- Joins one arm of a quadcopter's frame to the rim of the ball round it.
- Radii count from the ball's axis, heights from its seam.
- Arm: a flat tip 5.5 mm wide and 3.2 thick, underside at height 14, ending at radius 87. A 2.2 mm hole at radius 78.5, where the arm is 6.5 wide.
- Rim: a pocket 6 wide and 2.9 deep below the seam, open inward and ending at radius 101.9, where its corners have a radius of 2.4. The upper rim closes it, and an M2 screw passes at radius 99.3.
- The rim's inside radius is 94.8. The ball's wall above it has an inside radius of 92.8, with a window over each pocket up to a height of at least 10. A rotor tip passes at radius 85.8, near the seam.
- Load: 37 N at the foot in a level 1 m fall, several times that if the ball lands on this corner.
- It must be replaceable with hand tools.
- 20,000 a year.

At 20,000 a year this is a moulding, in glass-filled nylon of about 120 MPa. The head closes round the last 4 mm of the arm in a socket 5.7 x 3.5 mm, loose enough for a routed edge. A tongue 2.5 mm thick runs back to one screw. With the arm's tip bearing on the socket's floor, the tongue holds 37 x 12.3 / 8.5 = 54 N. That is 36 MPa at its root. But the tip bears there only once the tongue has bent through the 0.3 mm of play. Until then the tongue carries the foot alone: 37 x 16.3 = 603 N mm, or 89 MPa, at its root, and 37 x 18.8 = 696 N mm, or 103 MPa, beside the screw's nut. Little more than the load of a level fall can therefore break it. The tongue must become 5 mm thick, with a screw 12 mm long: 696 N mm then gives 26 MPa, and four times the load 103. The root corners have a radius of 0.6.

The leg leans outward to follow the ball, and stays about 4 mm from the rotor. It tapers from 4.5 to 3.2 mm. At the ankle, 37 N x 6.9 mm gives about 31 MPa; four times the load would pass 120. A metre's fall on this corner can therefore break it. The leg must become 4 mm thick at the ankle, by growing inward: 37 N x 7.3 mm then gives about 22 MPa, and four times the load 88. That leaves about 3.5 mm to the rotor.

The foot is 3 mm thick in a 2.9 mm pocket, so the rim's screw clamps it.

The part in build123d (millimetres):

```python
"""Bracket."""

import math
from build123d import *

M2_CLEAR = 2.2
BOLT_R = 99.3
FRAME_Z, FRAME_T = 14, 3.2
FRAME_TOP = FRAME_Z + FRAME_T
TIP_HOLE_R = 78.5
ARM_END_R = 87
ARM_TIP_W = 5.5
TONGUE_W, TONGUE_T, HEAD_W, HEAD_FROM_R, HEAD_R, HEAD_Z = 6.5, 2.5, 8, 83, 89.6, 12.5
LEG_W, LEG_TOP_T, LEG_FOOT_T, LEG_FOOT_R = 6, 4.5, 3.2, 94
THROAT_R, ANKLE_R, HEEL_R, HEAD_EDGE = 2, 1, 2, 0.6
TONGUE_ROOT_R = 0.6
TIP_PLAY_W, TIP_PLAY_H = 0.2, 0.3  # of the arm's tip in its socket: room for a routed edge and a thick sheet
FOOT_T, FOOT_END = 3, 2.4  # the foot lies in the rim's pocket
LEAD_IN = 0.3
PLAY = 0.1
DRAFT = 1


def bracket_back():
    """The bracket's top and outer faces in side view, from its screw hole on the arm's top: tongue, head, leg, foot."""
    corners = [(TIP_HOLE_R - TONGUE_W / 2, FRAME_TOP + TONGUE_T), (HEAD_R, FRAME_TOP + TONGUE_T), (HEAD_R + 0.4, HEAD_Z), (LEG_FOOT_R, 0), (BOLT_R + FOOT_END, 0)]
    return [(r - TIP_HOLE_R, z - FRAME_TOP) for r, z in corners]


def arm_socket():
    """What the arm's tip takes out of the bracket's head: a closed pocket with a lead-in. Its roof is the tongue's underside."""
    mouth, end = HEAD_FROM_R - TIP_HOLE_R, ARM_END_R - TIP_HOLE_R + 2 * PLAY
    with BuildPart() as pocket:
        for x, more in ((mouth - PLAY, LEAD_IN + PLAY), (mouth + LEAD_IN + PLAY, PLAY / 2), (end, 0)):
            with BuildSketch(Plane.YZ.offset(x)):
                Rectangle(ARM_TIP_W + TIP_PLAY_W + 2 * more, FRAME_T + TIP_PLAY_H + more, align=(Align.CENTER, Align.MAX))
        loft(ruled=True)
    return pocket.part


tongue, top, neck, ankle, toe = bracket_back()
sole = toe[1] - FOOT_T
throat, shin = (neck[0] - LEG_TOP_T, neck[1]), (ankle[0] - LEG_FOOT_T, ankle[1])
heel = (shin[0] + (shin[0] - throat[0]) * FOOT_T / HEAD_Z, sole)
head_from = HEAD_FROM_R - TIP_HOLE_R
pocket = arm_socket()
with BuildPart() as bracket:
    with BuildSketch(Plane.XZ) as side:
        Polygon((head_from + PLAY, neck[1]), throat, heel, (toe[0], sole), toe, ankle, neck, top, (head_from, top[1]), align=None)
        for corner, radius in ((throat, THROAT_R), (ankle, ANKLE_R), (heel, HEEL_R)):
            fillet(side.vertices().sort_by_distance(corner)[0], radius)
    extrude(amount=HEAD_W, both=True)
    with BuildSketch(Plane.YZ):
        head, leg, slope = HEAD_W / 2, LEG_W / 2, math.tan(math.radians(DRAFT))
        flank = [(leg - slope * (neck[1] - sole), sole), (leg, neck[1]), (head - slope * (top[1] - neck[1]), neck[1]), (head, top[1])]
        Polygon(*flank, *[(-y, z) for y, z in flank[::-1]], align=None)
    extrude(amount=2 * toe[0], mode=Mode.INTERSECT)
    fillet(bracket.faces().sort_by(Axis.X)[-1].edges().filter_by(lambda e: abs(e.center().Y) > 1), FOOT_END)
    with BuildSketch():
        SlotCenterPoint(((head_from + PLAY) / 2, 0), (0, 0), TONGUE_W)
    extrude(amount=TONGUE_T)
    roots = [bracket.edges().sort_by_distance((head_from, way * TONGUE_W / 2, TONGUE_T / 2))[0] for way in (1, -1)]
    fillet(roots, TONGUE_ROOT_R)
    fillet(bracket.faces().sort_by(Axis.Z)[-1].edges().sort_by(Axis.X)[-3:], HEAD_EDGE)
    add(pocket, mode=Mode.SUBTRACT)
    with Locations((0, 0, 0), (BOLT_R - TIP_HOLE_R, 0, 0)):
        Hole(M2_CLEAR / 2)

result = bracket.part
```
